The thumb screw that locks the length stop on our wire stripper needs a knob. The screw is a standard M3 × 6 with a hexagon head, 5.5 mm across flats and 2 mm high, and the knob has to stay on it for good. When the screw is tight, the underside of its head stands 1.3 mm above the stop's top face, and the knob must not touch that face. Users tighten it with two fingers to about 0.09 N·m, sometimes with greasy hands, and it gets knocked about in tool bags. Quantity: 50,000 a year.

Moulding PA6 straight round the screw's head makes the joint in the same step as the part. The hexagon carries the torque, and 0.8 mm of plastic under the head keeps the knob from pulling off. That leaves 0.5 mm above the stop when the screw is tight.

The knob is 9 mm across, so 0.09 N·m takes a pair of 10 N finger forces at the rim. Eighteen small flutes give greasy fingers a hold. They are shallow enough to leave more than 0.8 mm of plastic outside the hexagon's corners.

The height is 3.7 mm, which covers the head by 0.9 mm. The side has 1° of draft, and the top edge is rounded by 0.8 mm.

CAD program (CadQuery, mm):

```python
"""Knob."""

import math
import cadquery as cq

DRAFT = 1
M3 = 3
KNOB_D = 9
KNOB_H = 3.7
KNOB_RIBS = 18
KNOB_SKIN = 0.8
KNOB_SCREW = 6
BOLT_AF, BOLT_HEAD = 5.5, 2  # ISO 4017 M3, inside the knob


def tan(degrees):
    return math.tan(math.radians(degrees))


def hexagon(across_flats, height):
    """A hexagon with its corners turned off, on z = 0."""
    r, corner = across_flats / 2, across_flats / math.sqrt(3) + 0.1
    drop = (corner - r) * tan(30)
    turned = (
        cq.Workplane("XZ")
        .polyline([(0, 0), (r - 0.1, 0), (corner, drop), (corner, height - drop), (r - 0.1, height), (0, height)])
        .close()
        .revolve(360, (0, 0, 0), (0, 1, 0))
    )
    prism = cq.Workplane("XY").polygon(6, 2 * across_flats / math.sqrt(3)).extrude(height)
    return prism.intersect(turned)


def make_knob_screw():
    shank = cq.Workplane("XY").circle(M3 / 2).extrude(-KNOB_SCREW).faces("<Z").edges().chamfer(0.35)
    return hexagon(BOLT_AF, BOLT_HEAD).union(shank)


knob = (
    cq.Workplane("XY", origin=(0, 0, -KNOB_SKIN))
    .circle(KNOB_D / 2)
    .extrude(KNOB_H, taper=DRAFT)
    .faces(">Z")
    .edges()
    .fillet(0.8)
)

groove = cq.Solid.makeCone(0.42, 0.5, KNOB_H)
grooves = (
    cq.Workplane("XY", origin=(0, 0, -KNOB_SKIN))
    .polarArray(KNOB_D / 2 + 0.05, 180 / KNOB_RIBS, 360, KNOB_RIBS)
    .eachpoint(lambda loc: groove.moved(loc), useLocalCoordinates=True)
)

result = knob.cut(grooves).cut(make_knob_screw())
```
